Each support leg of a mining crawler ends in a round foot: a disc 200 across and 12 thick, with a boss 104 across standing 43 high in its middle. The leg presses on the boss with up to 29 kN, and four ribs, a quarter turn apart, keep the disc's rim from bending up on a rough floor. A retainer plate lies on the boss, so nothing may stand higher than the boss, nor reach past the disc's edge. The feet are dragged through mud and stones. With four feet to a machine, the yearly need is 960 ribs.

Spread over the disc, 29 kN is 0.92 MPa. The ring outside the boss takes 21 kN of it, or 5.3 kN for each rib, acting about 26 from the boss. That bends the rib's root with 140 N m.

A triangle 40 × 40, 8 thick, has a section modulus there of 8 × 40² / 6 = 2,130 mm³, which gives 66 MPa even if the disc helps with nothing. That is on an even floor. On a rough one the foot, which tips on the leg's ball end, can rest on two stones at opposite points of its rim. Each then pushes with 14.5 kN, 48 from the boss, and bends a rib's root with 696 N m. That gives 326 MPa, again without the disc's help, and S355 yields at 355. Farther out the rib's height falls too fast for it to do without the disc: 20 from the boss it is 24 high, and alone would see 406 N m and 529 MPa. But it is welded to the disc, in which a load at the rim spreads to a strip twice as wide as the distance from it. That strip is 56 wide there, and with it the rib has a section modulus of 2,530 mm³ and sees 161 MPa. Past the rib's end the disc bends alone, at 302 MPa. The triangle ends 8 inside the rim and 3 below the boss's top, which leaves room for the weld beads there. Its inner corner is square and leaves none for the bead round the boss's foot. So the boss is only tacked to the disc, clear of the ribs' places, until the ribs are set, and its bead then runs from rib to rib.

The two points of the triangle are cut off 4 wide, because a sharp tip would burn away in welding. The ribs are laser cut from S355 plate and tumbled, which suits 960 small pieces better than grinding each edge.

The model, in build123d:

```python
"""Foot rib."""

from math import acos, sin, tan
from build123d import *

FOOT_RIB = 40
FOOT_RIB_T = 8


def corner_arc(before, corner, after, radius):
    """Start, middle and end of the arc that rounds a corner."""
    back, ahead = (before - corner).normalized(), (after - corner).normalized()
    half = acos(back.dot(ahead)) / 2
    return corner + back * (radius / tan(half)), corner + (back + ahead).normalized() * (radius / sin(half) - radius), corner + ahead * (radius / tan(half))


def lines_and_arcs(arcs):
    for (_, _, start), arc in zip(arcs, arcs[1:]):
        if (start - arc[0]).length > 1e-6:
            Line(start, arc[0])
        if (arc[0] - arc[2]).length > 1e-6:
            ThreePointArc(*arc)


def outline(*corners):
    """A face through corners (x, y), or (x, y, radius) where the corner is rounded."""
    points = [Vector(*c[:2]) for c in corners]
    arcs = [corner_arc(points[k - 1], points[k], points[(k + 1) % len(points)], c[2]) if c[2:] and c[2] else [points[k]] * 3 for k, c in enumerate(corners)]
    with BuildSketch() as sketch:
        with BuildLine():
            lines_and_arcs([arcs[-1], *arcs])
        make_face()
    return sketch.sketch


def gusset(length, height):
    return outline((0, 0), (length, 0), (length, 4), (4, height), (0, height))


with BuildPart() as rib:
    extrude(gusset(FOOT_RIB, FOOT_RIB), FOOT_RIB_T)

result = rib.part
```
